Inside an adhesive valve, a 3.02 mm hardened steel needle slides 2 mm up and down with each shot, and this bush guides it; 300 a year are needed. It sits across the joint between two bodies, in 7 mm bores that reach 20 mm above the joint and 3 mm below it, and it must line the two up without ever holding them apart. An O-ring round the needle lies just beyond each end, with air at up to 7 bar above and adhesive at up to 4 bar below; anything that leaks past either seal has to show in a window 11 mm square, centred 10.5 mm above the joint, and the bush must come out by hand for cleaning.

Brass C360 runs well against a hardened needle and turns cleanly. The outside is 6.97 mm, a slip fit with 0.03 mm of play, so the bush aligns both bodies and still pulls out by hand.

The bores give 23 mm of length and the bush takes 22.8 mm. The 0.2 mm of end play makes sure that the bodies meet each other and never clamp on the bush. Its ends also close the two O-ring grooves, so drawing it out frees both seals.

The bore is 3.1 mm, 0.08 mm over the needle. Over 22.8 mm of length that allows very little tilt. Outside and bore are cut in one chucking, so they run true to each other.

A 3.4 mm hole goes straight through at the window's height. Adhesive or air that passes a seal comes out there and can't reach the other seal unseen. Both ends have a 0.5 mm lead-in.

The part in OpenSCAD (millimetres):

```openscad
// Needle guide. A slip fit, shut in between fluid body and cylinder, which it lines up. Drawn out by hand, it frees both needle seals.

$fn = 96;

CLEAR_3 = 3.4;
BUSH_D = 7;
BUSH_ENDS = [-3, 20];
BUSH_BORE = 3.1;
BUSH_END_PLAY = 0.2;  // so that the cylinder seats on the fluid body, never on the guide
LEAK_WINDOW_Z = 10.5;

// A section of [diameter, z] corners, revolved about z.
module turned(profile) {
    rotate_extrude()
        polygon([for (p = profile) [p[0] / 2, p[1]]]);
}

function bush_profile() =
    let (d = BUSH_D - 0.03, low = BUSH_ENDS[0], high = BUSH_ENDS[1] - BUSH_END_PLAY)
    [
        [BUSH_BORE, low],
        [d - 0.6, low],
        [d, low + 0.5],
        [d, high - 0.5],
        [d - 0.6, high],
        [BUSH_BORE, high]
    ];

module bush() {
    difference() {
        turned(bush_profile());

        // what passes a seal shows here
        translate([0, -BUSH_D, LEAK_WINDOW_Z])
            rotate([-90, 0, 0])
                cylinder(d = CLEAR_3, h = 2 * BUSH_D);
    }
}

bush();
```
